A foot plate lies on the floor before a folding machine, and two of these parts hook it to the front legs, so that the user's weight holds the machine down; it slides on from the right, in mud and rain, and 4,000 hooks are needed a year. Measured from the floor under the middle of the rubber foot, the leg is a 28 mm tube that leans back 30 degrees and is centred 31 mm back at a height of 72 mm, and a cross pin stands out in front of it with its top 69.3 mm up and 4 mm back. The plate's two planks, 60 mm wide with tops 28 mm up, are centred 52 and 146 mm in front, each with two M6 holes 24 mm apart, 27 mm to the right; one hook may have to hold the pin down with 700 N.

The hook joins both planks, climbs in front of the leg and lies on the pin. One strap does all this, laser-cut from S235, bent twice on the press brake and powder-coated.

The worst section is at the nearest bolt hole, 44 mm in front of the pin's contact: 700 × 44 = 30.8 N m. The strap is 46 mm wide and 5 mm thick, which gives 188 MPa there in bending, and about 210 MPa with the twist from the pin's 27 mm offset to the side. At 4 mm bending alone would give 293 MPa, above the steel's yield of 235.

The strap rises at 70 degrees and levels out with its underside 69.5 mm up, 0.2 mm above the pin, so almost no travel is lost. There it widens into a fork that opens to the left, the way the plate slides on.

Cut level, the leaning tube is 32.3 mm deep, and its lean adds 2.9 mm through the strap's thickness. The notch is 37 mm wide to clear that, with a flared mouth to find the leg.

The model, in build123d:

```python
"""Tread hook."""

from math import atan2, cos, degrees, radians, sin, tan
from build123d import *

M5 = 5
M6 = 6
M8 = 8
M10 = 10
M16 = 16
CLEARANCE = {M5: 5.5, M6: 6.6, M8: 9, M10: 10.5, M16: 16.5}
LEG_ANGLE = 30
INNER_D = 28
FOOT_RADIUS = 18
TREAD_X, TREAD_WIDTH, TREAD_THICK = 27, 46, 5
TREAD_RISE, TREAD_HOOK_Z = 70, 72
TREAD_NOTCH, TREAD_NOTCH_RADIUS, TREAD_LEAD = 37, 12, 3
TREAD_FINGER, TREAD_TIP, TREAD_SHOULDER = 30, -26, 18
PLANK_Y, PLANK_BOLT_PITCH = (-52, -146), 24
PLANK_WIDTH, PLANK_DEPTH = 60, 28
SIDES = (-1, 1)


def step(start, angle, along, aside=0):
    """The point that lies so far along a slanted line, and so far to its left."""
    c, s = cos(radians(angle)), sin(radians(angle))
    return start[0] + along * c - aside * s, start[1] + along * s + aside * c


def outline(*corners):
    """A polygon whose corners with a third number are rounded to that radius."""
    with BuildSketch() as sketch:
        Polygon(*[corner[:2] for corner in corners], align=None)
        for u, v, *radius in corners:
            if radius:
                fillet(sketch.vertices().sort_by_distance((u, v, 0))[0], radius[0])
    return sketch.sketch


def folded(thickness, *middle):
    """The section of a bent strip, from its middle line and that line's bend radii."""
    ways = [degrees(atan2(b[1] - a[1], b[0] - a[0])) for a, b in zip(middle, middle[1:])]
    sides = {1: [], -1: []}
    for corner, before, after in zip(middle, ways[:1] + ways, ways + ways[-1:]):
        turn = (after - before + 180) % 360 - 180
        for side, points in sides.items():
            point = step(corner, before + turn / 2, 0, side * thickness / 2 / cos(radians(turn / 2)))
            points.append((*point, *[r - side * (1 if turn > 0 else -1) * thickness / 2 for r in corner[2:]]))
    return outline(*sides[-1], *sides[1][::-1])


TREAD_LEG_Y = (TREAD_HOOK_Z - FOOT_RADIUS) * tan(radians(LEG_ANGLE))
PLANK_BOLT_Y = [y + side * PLANK_BOLT_PITCH / 2 for y in PLANK_Y for side in SIDES]


def tread_hook_line():
    """The strap's middle line: over the planks, up in front of the leg, and back past it."""
    low, rear, bend = PLANK_DEPTH + TREAD_THICK / 2, PLANK_Y[0] + PLANK_WIDTH / 2, 1.5 * TREAD_THICK
    crest = rear + (TREAD_HOOK_Z - low) / tan(radians(TREAD_RISE))
    return [(PLANK_Y[1] - PLANK_WIDTH / 2, low), (rear, low, bend), (crest, TREAD_HOOK_Z, bend), (TREAD_LEG_Y + TREAD_NOTCH / 2 + TREAD_FINGER, TREAD_HOOK_Z)]


def tread_hook_plan(shoulder, leg, end):
    """The strap widens at the shoulder into a fork, whose notch opens to the left with a lead-in."""
    start, left, right = PLANK_Y[1] - PLANK_WIDTH / 2, TREAD_X - TREAD_WIDTH / 2, TREAD_X + TREAD_WIDTH / 2
    notch = [(TREAD_TIP, TREAD_NOTCH / 2 + TREAD_LEAD, TREAD_THICK), (0, TREAD_NOTCH / 2), (INNER_D / 2, TREAD_NOTCH / 2, TREAD_NOTCH_RADIUS)]
    return outline((left, start, TREAD_THICK), (right, start, TREAD_THICK), (right, end, TREAD_THICK), (TREAD_TIP, end, TREAD_THICK),
                   *[(x, leg + side * y, *radius) for side in (1, -1) for x, y, *radius in notch[::side]], (TREAD_TIP, shoulder), (left, shoulder))


(_, knee, _, end), left = tread_hook_line(), TREAD_X - TREAD_WIDTH / 2
with BuildPart() as hook:
    extrude(Plane.YZ * folded(TREAD_THICK, *tread_hook_line()), TREAD_X + TREAD_WIDTH, both=True)
    extrude(tread_hook_plan(knee[0], TREAD_LEG_Y, end[0]), TREAD_HOOK_Z + TREAD_THICK, mode=Mode.INTERSECT)
    with Locations(Pos(left, *step(knee, TREAD_RISE, TREAD_SHOULDER)) * Rot(TREAD_RISE, 0, 0)):
        Box(TREAD_WIDTH, TREAD_WIDTH, TREAD_WIDTH, align=(Align.MAX, Align.MAX, Align.CENTER), mode=Mode.SUBTRACT)
    with Locations(*[(TREAD_X, y) for y in PLANK_BOLT_Y]):
        Hole(CLEARANCE[M6] / 2)

result = hook.part
```
